The forearm of a 20 kg robot carries the wrist and its two motors through dusty, oily shops; 300 are needed a year. From the centre of its rear face, x forward and y sideways, it meets a neck with eight M8 screws on 72 mm (from 22.5°) and 8 mm pins at y ±48; at x 683 a 104 mm wide wrist tilts ±125° about a crosswise axis, its tool corner sweeping a 122 mm radius, between a gearbox and a bearing cap, both with 85 mm pilots, seated at y ±63 by twelve M3 on 92 mm; two motors, 60 mm square and 119 long, lie crosswise at x 443 and 293 on plates at y +56 and −56, each with M5 screws at ±32 along and ±36.5 up, and slide 9 mm forward and 3 back, with belts at y ±79.5 under removable covers. A notch on top of the wrist, beside the +y cheek, shows its zero against one in the cheek. The rear face carries up to 1150 N m, and four leads, up to 6 mm thick, enter on the axis.

The forearm is a long hollow box with a fork, and its weight loads every joint behind it. A356 cast in sand on one core gives that shape.

The box is 122 mm high, with top and bottom 6 mm thick. Both sides have openings 84 mm high, so motors and belts go in from the side. Above and below them the walls turn in and stiffen the edges. Cover seats are milled at y ±73, with eleven M4 threads a side.

The fork is 107 mm wide at its middle and leaves 1.5 mm each side of the wrist. Its root lies 150 mm behind the tilt axis, clear of the 122 mm sweep. Both cheeks are bored to the same 85 mm pilot.

At the rear the worst M8 screw sees 4 × 1150 / (8 × 0.072) = 8 kN, so the aluminium threads are 17 mm deep. A 44 mm throat takes the leads and their grommet.

The model, in CadQuery:

```python
"""Forearm. x counts forward from the elbow's axis (axis 3), so the rear face lies at x = 472 and the wrist's tilt axis at x = 1155; y is sideways and z up, both from the forearm's long axis (axis 4)."""

import math
import cadquery as cq

COARSE = {3: 0.5, 4: 0.7, 5: 0.8, 6: 1, 8: 1.25, 10: 1.5, 12: 1.75, 16: 2}
DRILL_POINT = 140
LEAD = 0.5  # lead-in chamfer of seats and spigots


def side_face(side, x, y):
    """A workplane at x that looks out sideways, y from the long axis."""
    return cq.Workplane(cq.Plane(origin=(x, side * y, 0), xDir=(1, 0, 0), normal=(0, side, 0)))


def four(u, v):
    return [(u, v), (-u, v), (-u, -v), (u, -v)]


def oblong(face, u, v, radius):
    """A rounded rectangle of half sizes u and v."""
    a, b = u - radius, v - radius
    c, d = a + radius * math.sqrt(0.5), b + radius * math.sqrt(0.5)
    return (
        face.moveTo(u, b)
        .threePointArc((c, d), (a, v))
        .lineTo(-a, v)
        .threePointArc((-c, d), (-u, b))
        .lineTo(-u, -b)
        .threePointArc((-c, -d), (-a, -v))
        .lineTo(a, -v)
        .threePointArc((c, -d), (u, -b))
        .close()
    )


def loft_rows(rows):
    """A smooth loft through sections across the long axis."""
    wires = [oblong(cq.Workplane("YZ", origin=(x, 0, 0)), wide, high, corner).val() for x, wide, high, corner in rows]
    return cq.Workplane(obj=cq.Solid.makeLoft(wires))


def drill(face, d, depth, pitch=0):
    """Cutters for blind holes at the face's points, tapped if there is a pitch."""
    core = round(d - pitch + 0.01, 1) / 2
    drilled = depth + 3 * pitch  # depth of the drill's full diameter
    corners = [(0, 0), (d / 2, 0), (d / 2, -depth)]
    if pitch:
        corners += [(core, -depth), (core, -drilled)]
    corners.append((0, -drilled - core / math.tan(math.radians(DRILL_POINT / 2))))
    cutter = cq.Workplane("XZ").polyline(corners).close().revolve(360, (0, 0, 0), (0, 1, 0)).val()
    return face.eachpoint(lambda loc: cutter.moved(loc), True)


ZERO_NOTCH = (6, 1)  # the wrist's tilt stands at zero when the notches on top of cheek and wrist line up: cutter, depth
FOREARM_L = 1155  # axis 3 to the wrist centre, along axis 4
REDUCER_5_FLANGE = 99
REDUCER_5_BOLTS = (92, 12, 3)  # circle, count, thread
REDUCER_5_BODY = 85  # pilot diameter
NECK_END = 472
NECK_END_D = 120
NECK_THROAT = 44
FOREARM_ROWS = [(NECK_END, 71, 71, 69), (505, 71, 71, 69), (540, 73, 69, 66), (575, 82, 64, 52), (605, 89, 61.5, 38), (640, 91, 61, 26), (670, 91, 61, 18), (700, 91, 61, 14)]  # x, half width, half height, corner
FOREARM_ROOM = [(500, 64, 64, 61), (545, 67, 62, 59), (580, 73, 57, 45), (615, 64, 55, 24), (640, 60, 55, 12)]
FOREARM_H = 61
SIDE_Y = 73
COVER_X = 618
WINDOW_X, WINDOW_H = (646, 995), 42  # side openings under the covers
CHEEK_POCKET_X, CHEEK_POCKET_Y = 1098, 62  # they run on as pockets in the cheeks: end and floor
FORK_X, FORK_Y, FORK_ROOT = 1005, 53.5, 26
CHEEK_Y, CHEEK_D = 63, REDUCER_5_FLANGE + 1  # seats of reducer 5 and the bearing cap
COVER_SPOTS = [(675 + 108 * k, z) for k in range(5) for z in (-53, 53)] + [(FOREARM_L + 54, 0)]
BELT_PITCH = 5
WRIST_TEETH = 24
BELT_TEETH = {5: 120, 6: 180}
WRIST_MOTOR_X = {axis: FOREARM_L - (BELT_TEETH[axis] - WRIST_TEETH) * BELT_PITCH / 2 for axis in (5, 6)}
WRIST_SIDES = {5: 1, 6: -1}
LEDGE_Y = 56
LEDGE_STOCK = 5
LEDGE_DEPTH = 12
PLATE_SPOTS = four(32, 36.5)
PLATE_POCKET = (54, 45, 7)

# Body
shoulder = (  # shoulder in front of the neck
    cq.Workplane("XY")
    .polyline([(NECK_END, NECK_END_D / 2 + 2), (NECK_END, 90), (NECK_END + 22, 90)])
    .close()
    .revolve(360, (0, 0, 0), (1, 0, 0))
)
fork = (
    cq.Workplane("XZ")
    .moveTo(FOREARM_ROWS[-1][0], -FOREARM_H)
    .lineTo(FOREARM_L, -FOREARM_H)
    .threePointArc((FOREARM_L + FOREARM_H, 0), (FOREARM_L, FOREARM_H))
    .lineTo(FOREARM_ROWS[-1][0], FOREARM_H)
    .close()
    .extrude(SIDE_Y, both=True)
)
forearm = loft_rows(FOREARM_ROWS).cut(shoulder).union(fork)
for side in WRIST_SIDES.values():
    forearm = forearm.cut(side_face(side, COVER_X + 50, SIDE_Y).rect(100, 160).extrude(30))

# The gap of the fork is drafted from its middle to both sides
lean = 66 * math.tan(math.radians(1))
gap = [
    oblong(cq.Workplane("XY", origin=(FORK_X + 129, 0, z)), 130 - by, FORK_Y + 1.2 - by, FORK_ROOT - by).val()
    for z, by in ((-66, 0), (0, lean), (66, 0))
]
forearm = forearm.cut(cq.Workplane(obj=cq.Solid.makeLoft(gap, True)))

# The room of the wrist motors, open to both sides
x, wide, high, corner = FOREARM_ROOM[-1]
window = (
    cq.Workplane("XY")
    .box(WINDOW_X[1] - WINDOW_X[0], 2 * CHEEK_POCKET_Y, 2 * WINDOW_H, centered=(False, True, True))
    .edges("|Y and <X")
    .fillet(16)
    .translate((WINDOW_X[0], 0, 0))
)
room = (
    loft_rows(FOREARM_ROOM)
    .union(oblong(cq.Workplane("YZ", origin=(x, 0, 0)), wide, high, corner).extrude(WINDOW_X[1] - x))
    .union(window)
)
for side in WRIST_SIDES.values():
    pocket = side_face(side, (WINDOW_X[0] + CHEEK_POCKET_X) / 2, CHEEK_POCKET_Y)
    room = room.union(oblong(pocket, (CHEEK_POCKET_X - WINDOW_X[0]) / 2, WINDOW_H, 16).extrude(SIDE_Y - CHEEK_POCKET_Y))
room = room.union(
    cq.Workplane("YZ", origin=(NECK_END, 0, 0)).circle(NECK_THROAT / 2).extrude(FOREARM_ROOM[0][0] + 1 - NECK_END)
)
for axis, side in WRIST_SIDES.items():
    ledge = oblong(side_face(side, WRIST_MOTOR_X[axis], LEDGE_Y - LEDGE_DEPTH), 42, 14, 4).extrude(LEDGE_DEPTH + LEDGE_STOCK)
    for z in (-45.5, 45.5):
        room = room.cut(ledge.translate((0, 0, z)))
forearm = forearm.cut(room)

# Seats in the cheeks and pockets of the motor plates
cheek_end = FORK_Y - 2
for axis, side in WRIST_SIDES.items():
    r = REDUCER_5_BODY / 2
    profile = [
        (0, SIDE_Y),
        (CHEEK_D / 2, SIDE_Y),
        (CHEEK_D / 2, CHEEK_Y),
        (r + LEAD, CHEEK_Y),
        (r, CHEEK_Y - LEAD),
        (r, cheek_end),
        (0, cheek_end),
    ]
    seat = (
        cq.Workplane("XY", origin=(FOREARM_L, 0, 0))
        .polyline([(u, side * v) for u, v in profile])
        .close()
        .revolve(360, (0, 0, 0), (0, 1, 0))
    )
    plate = oblong(side_face(side, WRIST_MOTOR_X[axis], LEDGE_Y), *PLATE_POCKET).extrude(SIDE_Y - LEDGE_Y)
    forearm = forearm.cut(seat).cut(plate)

# Screw holes in the sides
circle, count, thread = REDUCER_5_BOLTS
for axis, side in WRIST_SIDES.items():
    cover_taps = drill(side_face(side, 0, SIDE_Y).pushPoints(COVER_SPOTS), 4, 11, COARSE[4])
    cheek_taps = (
        side_face(side, FOREARM_L, CHEEK_Y)
        .polarArray(circle / 2, 180 / count, 360, count)
        .circle(thread / 2)
        .extrude(cheek_end - CHEEK_Y)
    )
    ledge_taps = side_face(side, WRIST_MOTOR_X[axis], LEDGE_Y).pushPoints(PLATE_SPOTS).circle(5 / 2).extrude(-LEDGE_DEPTH)
    forearm = forearm.cut(cover_taps).cut(cheek_taps).cut(ledge_taps)

# Screws and dowels of the neck
rear = cq.Plane(origin=(NECK_END, 0, 0), xDir=(0, 1, 0), normal=(-1, 0, 0))
forearm = forearm.cut(drill(cq.Workplane(rear).polarArray(72 / 2, 22.5, 360, 8), 8, 17, COARSE[8]))
forearm = forearm.cut(drill(cq.Workplane(rear).pushPoints([(48, 0), (-48, 0)]), 8, 12))

# A round notch in the rim of the cheek
cutter, deep = ZERO_NOTCH
notch = (
    side_face(1, FOREARM_L, SIDE_Y)
    .center(0, -(FOREARM_H + cutter / 2 - deep))
    .circle(cutter / 2)
    .extrude(cheek_end - SIDE_Y)
)
forearm = forearm.cut(notch)

result = forearm
```
